- Datum: centre of the servo's base, x lengthwise, heights upward, mm.
- The part closes the underside, traps the lead and stops the control board from dropping.
- Case above: 40.3 x 20.2, corner radius 1.4, from 4.3; sealed step 38.7 x 18.6 lands at 3.7. Its recess is 37.6 x 17.5, corners cut 4.65, 0.9 deep; from the -x end to x -0.5 it runs on up to 7.6, to take the board.
- Four 2 mm screws at ±17.8, ±7.8; heads 3.5 x 0.6 stay above the base plane.
- Motor end: 15 across, x 8.25, at height 1.0.
- Board: underside at 6.8, x -18.65 to -0.65, y ±8.6; it may drop 0.3 at most.
- Foam pad: 6 x 14, 6 thick when free, at x -9.5, pressing up on plugs at 5.25.
- Lead grommet through the -x wall at height 2.6: soft neck 5.2 wide, 2.5 high, 1.4 long; keeper behind it 7.2 x 2.8 x 1.0. Pull 40 N.
- Grit outside; 20,000 a year.

A shallow tray with posts and a notch is natural moulding work, and PA6-GF30 stays stiff under the screw heads. The floor is 1.0 mm thick. It is hollowed by 0.2 mm under the motor for clearance, and again round the pad to place it.

The screw heads sit in corner recesses 0.9 mm deep, 0.3 mm inside the base plane, with 2.8 mm of solid plastic above them. Four lips, 0.7 mm high, enter the case's recess across its corners with 0.05 mm of play and locate the cover.

Four posts rise to 6.6 mm, so the board can drop only 0.2 mm. Each is tied to the side wall up to the rim.

The notch is 2.2 mm high against the neck's 2.5, so closing the case pinches the grommet. The end wall is 1.35 mm thick at the rim, which suits the 1.4 mm neck, and the keeper pulls against it.

The part in build123d (millimetres):

```python
"""Bottom cover."""

import math
from collections import namedtuple
from build123d import *

LENGTH = 40.3
WIDTH = 20.2
CORNER_R = 1.4
DRAFT = 0.6
EDGE_R = 0.2
ROOT_R, INNER_R = 0.3, 1  # inside corners of the mouldings
FIT = 0.05  # a side, between nesting case parts
BAND_Z0 = 4.3
SEAM_GAP = 0.6
LOWER_SEAM_Z = BAND_Z0 - SEAM_GAP
SCREW_X, SCREW_Y = 17.8, 7.8
SCREW_CLEAR_D = 2.2
OUTPUT_X = -10.8
Gear = namedtuple("Gear", "module teeth shift backlash")  # backlash comes off each tooth
PINION_LASH, WHEEL_LASH, PLATING = 0.015, 0.035, 0.005  # 0.05 a mesh once the wheels are plated
FINE_SHIFT = -0.5  # the fine wheel is cut further in than its pinion stands out, which leaves room for error in their centre distance
MOTOR_PINION, FIRST_WHEEL = Gear(0.3, 9, 0.4, PINION_LASH), Gear(0.3, 46, FINE_SHIFT, WHEEL_LASH + 2 * PLATING)
THIRD_PINION, OUTPUT_WHEEL = Gear(0.4, 14, 0.5, PINION_LASH), Gear(0.4, 40, -0.5, WHEEL_LASH + 2 * PLATING)
GAP = 0.2  # between parts that pass each other


def pitch_r(gear):
    return gear.module * gear.teeth / 2


CENTRE_X = OUTPUT_X + pitch_r(OUTPUT_WHEEL) + pitch_r(THIRD_PINION)
MOTOR_X = CENTRE_X + pitch_r(FIRST_WHEEL) + pitch_r(MOTOR_PINION)
FLOOR = 1.0
RECESS, RECESS_DEPTH, RECESS_R = 4.4, 0.9, 2
TRAY = (37.6, 17.5, 6.0)  # length, width and corner cut of the room inside
LIP_L, LIP_T, LIP_H = 4, 0.85, 0.7
POST_XS, POST_L, POST_T = (-11.5, -5), 2, 1.1
REBATE = (37.6, 17.5, 4.65)
MOTOR_D = 15
BOARD_Z = 6.8
BOARD_PLAY = 0.15
PAD_X = -9.5
PAD_L = 6
PAD_W = 14
LEAD_Z = 2.6
RELIEF_NECK_W, RELIEF_KEEPER = 5.2, (1.0, 7.2, 2.8)
SCREW_PLACES = [(sx * SCREW_X, sy * SCREW_Y) for sx in (-1, 1) for sy in (-1, 1)]


def levels(origin_z):
    """Sketch planes by height above the base, for a piece whose origin lies at origin_z."""
    return lambda z: Plane.XY.offset(z - origin_z)


def octagon_corners(size, end_x=None):
    """A rectangle with its corners cut away for the case screws; end_x ends it square at that x."""
    x, y, cut = size[0] / 2, size[1] / 2, size[2]
    far = [(x - cut, -y), (x, cut - y), (x, y - cut), (x - cut, y)] if end_x is None else [(end_x, -y), (end_x, y)]
    return [*far, (cut - x, y), (-x, y - cut), (-x, cut - y), (cut - x, -y)]


def octagon(size, radius=0, end_x=None, grow=0):
    with BuildSketch() as outline:
        Polygon(*octagon_corners(size, end_x), align=None)
        if radius:
            fillet(outline.vertices(), radius)
        if grow:
            offset(amount=grow, kind=Kind.INTERSECTION)
    return outline.sketch


at = levels(0)
with BuildPart() as cover:
    with BuildSketch(at(LOWER_SEAM_Z)):
        RectangleRounded(LENGTH, WIDTH, CORNER_R)
    extrude(amount=-LOWER_SEAM_Z, taper=DRAFT)
    fillet(cover.edges().group_by(Axis.Z)[0], EDGE_R)
    # Corner recesses for the screw heads
    with BuildSketch(at(RECESS_DEPTH)):
        with GridLocations(LENGTH, WIDTH, 2, 2):
            RectangleRounded(2 * RECESS, 2 * RECESS, RECESS_R)
    extrude(amount=-RECESS_DEPTH, taper=-10, mode=Mode.SUBTRACT)
    with Locations(*SCREW_PLACES):
        Hole(SCREW_CLEAR_D / 2)
    # Tray
    with BuildPart(mode=Mode.SUBTRACT) as tray:
        extrude(at(LOWER_SEAM_Z) * octagon(TRAY, INNER_R), FLOOR - LOWER_SEAM_Z, taper=DRAFT)
        fillet(tray.edges().group_by(Axis.Z)[0], ROOT_R)
    # Hollows that clear the motor's end and place the foam pad, and the pocket of the strain relief's keeper
    with BuildSketch(at(FLOOR)):
        with Locations((MOTOR_X, 0)):
            Circle(MOTOR_D / 2 + GAP)
        with Locations((PAD_X, 0)):
            RectangleRounded(PAD_L + 2 * GAP, PAD_W + 2 * GAP, INNER_R)
    extrude(amount=-GAP, taper=30, mode=Mode.SUBTRACT)
    with BuildSketch(at(LOWER_SEAM_Z)):
        with Locations((-TRAY[0] / 2, 0)):
            Rectangle(2 * RELIEF_KEEPER[0], RELIEF_KEEPER[1] + 2 * GAP, align=(Align.MIN, Align.CENTER))
    extrude(amount=FLOOR - LOWER_SEAM_Z, taper=DRAFT, mode=Mode.SUBTRACT)
    # Lips that enter the rebate across its corners
    inset = (FIT + LIP_T / 2) / math.sqrt(2) + REBATE[2] / 2
    with BuildSketch(at(LOWER_SEAM_Z)):
        for sx, sy in ((1, 1), (-1, 1), (-1, -1), (1, -1)):
            with Locations((sx * (REBATE[0] / 2 - inset), sy * (REBATE[1] / 2 - inset))):
                Rectangle(LIP_L, LIP_T, rotation=-45 * sx * sy)
    extrude(amount=LIP_H, taper=3)
    # Posts that keep the board from leaving its ledge
    post_y = REBATE[1] / 2 - BOARD_PLAY - POST_T / 2
    with BuildSketch(at(FLOOR)):
        with Locations(*[(x, side * post_y) for x in POST_XS for side in (-1, 1)]):
            Rectangle(POST_L, POST_T)
    extrude(amount=BOARD_Z - GAP - FLOOR, taper=DRAFT)
    with BuildSketch(at(FLOOR)):
        with Locations(*[(x, side * TRAY[1] / 2) for x in POST_XS for side in (-1, 1)]):
            Rectangle(POST_L - GAP, POST_T)
    extrude(amount=LOWER_SEAM_Z - FLOOR, taper=DRAFT)
    # Notch for the strain relief
    with BuildSketch(at(2 * LEAD_Z - LOWER_SEAM_Z)):
        with Locations((-LENGTH / 2, 0)):
            Rectangle(LENGTH - TRAY[0] + 1, RELIEF_NECK_W)
    extrude(amount=2 * (LOWER_SEAM_Z - LEAD_Z), taper=-DRAFT, mode=Mode.SUBTRACT)

result = cover.part
```
